A drive wheel needs a hub between its gear ring and a polyurethane tread, which is 160 mm across, 55 mm wide, centred at z = −16.5 and moulded onto the hub. The gear ring's flange, 134.97 mm across, fills z = 0 to 12 and has six M6 threads on a 126 mm circle that open at the joint face, z = 0; its 114 mm drum and cover run from there to z = −51. The hub must come off toward −z with its screws reached from that side, and it carries 2,000 N of weight and 60 N m in a stop, on washed floors; 800 are needed a year.

I turn the hub from C45 tube, 142 mm outside and 57 mm long, which leaves a 9 mm tread. A lip round the joint face centres on the flange at 135 mm. The 114.5 mm bore slides over the drum.

The screws clamp a 27 mm web. Beyond it the inside opens to 137 mm, so the 10 mm screw heads sit in a recess with 0.5 mm to spare at the rim. That rim is only 2.5 mm thick. If 620 N of the weight falls on it, spread over 40 mm of arc and 8.5 mm out from the web, bending is about 126 MPa. The neck between the recess's corner and the nearest groove is thinner, 2.06 mm. With the 690 N that falls from that groove outward, 8.5 mm from the neck's middle, it sees about 207 MPa, and C45 yields only above 300 MPa. The load comes back with every turn, though, so fatigue decides. The tread's edges slope away over their last 8 mm, so on a flat floor it runs on its middle 39 mm. That puts 560 N beyond the groove, 4.5 mm from the neck's middle, which makes about 90 MPa, or 45 MPa each way about the mean. Even doubled for the sharp corners, that is 90 MPa against the 200 MPa or so that turned C45 bears for good.

Three grooves, 5 mm wide and 2 mm deep, hold the tread sideways. They lie over the thick web, with 2.7 mm left to the screw holes. The lands between them are knurled and primed to drive it. Left bare, the steel outside the tread would rust on washed floors. Oil is no cure, as it washes onto the tread and the floor and costs the wheel its grip in a stop. So I have the exposed steel painted after moulding with about 0.05 mm of air-drying epoxy, with the tread, the joint face, the 135 mm centring and the screws' seats masked. The flange and the screw heads cover the steel that stays bare. The paint leaves 0.2 mm of the 0.25 mm round the drum, and 0.45 mm of the 0.5 mm beside the screw heads.

CAD program (build123d, mm):

```python
"""Wheel hub. Centred on the output ring's flange and bolted to it from the outer side. Origin: the joint face.

Its grooves hold the tread sideways; the lands between them are knurled to drive it.
The exposed steel is painted after moulding, but not the joint face, the centring or the screws' seats."""

from math import dist
from build123d import *

EDGE = 0.5
LEAD_IN = 1.0
CLEARANCE = {2: 2.2, 2.5: 2.7, 3: 3.4, 4: 4.5, 5: 5.5, 6: 6.6}
TREAD_D = 160
HUB_D, HUB_W = 142, 57
HUB_RIM_BORE, HUB_WEB_BORE, HUB_WEB = 137, 114.5, 27
KEY_GROOVES, KEY_GROOVE_W, KEY_GROOVE_DEPTH = 3, 5, 2  # the tread locks into them
RIM_D = 135
RIM_PCD = 126
RIM_HOLES = 6
RIM_T = 12


def broken(corners):
    """Corners (diameter, z) or (diameter, z, chamfer) of a turned section, as points (radius, z)."""
    points, out = [(c[0] / 2, c[1]) for c in corners], []
    for k, (corner, here) in enumerate(zip(corners, points)):
        if len(corner) == 2:
            out.append(here)
            continue
        for there in (points[k - 1], points[(k + 1) % len(points)]):
            share = corner[2] / dist(here, there)
            out.append(tuple(a + (b - a) * share for a, b in zip(here, there)))
    return out


def half_section(corners):
    """The half section of a turned piece, to revolve about Z."""
    with BuildSketch(Plane.XZ) as section:
        Polygon(*broken(corners), align=None)
    return section.sketch


def ring_section(bore, outside, z0, z1):
    return half_section([(bore, z0), (outside, z0), (outside, z1), (bore, z1)])


KEY_GROOVE_D = HUB_D - 2 * KEY_GROOVE_DEPTH
KEY_GROOVE_STARTS = [-HUB_WEB * (k + 0.5) / KEY_GROOVES - KEY_GROOVE_W / 2 for k in range(KEY_GROOVES)]  # over the hub's web
HUB_SECTION = [
    (HUB_RIM_BORE, RIM_T - HUB_W, EDGE), (HUB_D, RIM_T - HUB_W, EDGE), (HUB_D, RIM_T, EDGE), (RIM_D, RIM_T, EDGE),
    (RIM_D, 0), (HUB_WEB_BORE, 0, LEAD_IN), (HUB_WEB_BORE, -HUB_WEB, EDGE), (HUB_RIM_BORE, -HUB_WEB)]

with BuildPart() as hub:
    revolve(half_section(HUB_SECTION), Axis.Z)
    for z in KEY_GROOVE_STARTS:
        revolve(ring_section(KEY_GROOVE_D, TREAD_D, z, z + KEY_GROOVE_W), Axis.Z, mode=Mode.SUBTRACT)
    with PolarLocations(RIM_PCD / 2, RIM_HOLES):
        Hole(CLEARANCE[6] / 2)

result = hub.part
```
